Between each upper-arm cover of a robot and the casting under it we need a seal against dust and cleaning water. There is one cover on either side of the arm, 3,000 seals a year in all.

Both faces are flat. The common outline is a radius of 51 mm about (31, 117) and about (0, 270), with a straight on one side and a hollow of radius 201.5 about (-222, 138) on the other. The cover's rim is 3.2 mm wide and the casting's wall 5.5 mm, flush outside. On the drive side, the opening for a motor narrows that wall to 2.5 mm at one corner, near (68, 82). Six M4 screws pass at (-7, 314), (-30, 220), (-13.5, 136), (40, 73), (69, 150) and (53, 229), through round bosses 12 mm across. A harness moves inside the rim, so nothing may hang into the room. Traces of grease are to be expected.

Flat faces and a plain outline suit a gasket cut from sheet on a steel-rule die. NBR stands up to the grease. I choose 0.5 mm sheet, which the screws squeeze by about a fifth.

The band is 4 mm wide. That covers the cover's whole 3.2 mm rim with a little over for misplacement, and still lies on the casting's wall where that is 5.5 mm wide. At the corner of the motor's opening the wall is only 2.5 mm wide, and a 4 mm band would hang 1.5 mm into the room. So a round notch of 10 mm radius, 12 mm long at the band's inner edge, narrows the band to 2.4 mm near (68, 82). The wall offers no more to seal on there, and the other side of the arm can take the same notch.

At each screw the band widens into an eye 10.9 mm across with a 4.5 mm hole. It stays within the 12 mm boss and seals round the screw. The eyes also keep the thin ring in place once the screws are in. As the sheet has no front or back, turning it over serves the opposite side of the arm, and one die makes both.

The part in OpenSCAD (millimetres):

```openscad
// Arm gasket.

$fn = 96;

UPPER_ARM = 270;
GASKET = 0.5;
CLEAR = 4.5;
POD = [[31, 117, 51], [0, UPPER_ARM, 51], [-222, 138, -201.5]];
ARM_COVER_SCREWS = [[-7, 314], [-30, 220], [-13.5, 136], [40, 73], [69, 150], [53, 229]];
MOTOR_NOTCH = [58.8, 90.2, 10];  // keeps the band out of the motor's opening, where the wall is only 2.5 wide
eps = 0.01;

// The heading of the straight from one circle [u, v, r] to the next.
function tangent(a, b) =
    atan2(b.y - a.y, b.x - a.x)
    + asin((a[2] - b[2]) / norm([b.x - a.x, b.y - a.y]));

// A closed run of arcs and tangents, anticlockwise round circles [u, v, r];
// a negative radius makes a hollow arc.
function outline(circles, inset = 0) = [
    let (n = len(circles))
    for (i = [0 : n - 1])
        let (
            c = circles[i],
            r = c[2] - inset,
            start = tangent(circles[(i + n - 1) % n], c),
            end = tangent(c, circles[(i + 1) % n]),
            left = (end - start + 720) % 360,
            turn = r > 0 ? left : left - 360
        )
        for (k = [0 : $fn])
            let (h = start + turn * k / $fn)
            [c.x + r * sin(h), c.y - r * cos(h)]
];

module band() {
    difference() {
        polygon(outline(POD));
        polygon(outline(POD, 4));
    }
}

// At its free thickness; the screws squeeze it by about a fifth
difference() {
    linear_extrude(GASKET)
        union() {
            band();
            for (p = ARM_COVER_SCREWS)
                translate(p) circle(CLEAR / 2 + 3.2);
        }
    for (p = ARM_COVER_SCREWS)
        translate([p.x, p.y, -eps])
            cylinder(h = GASKET + 2 * eps, r = CLEAR / 2);
    translate([MOTOR_NOTCH.x, MOTOR_NOTCH.y, -eps])
        cylinder(h = GASKET + 2 * eps, r = MOTOR_NOTCH[2]);
}
```
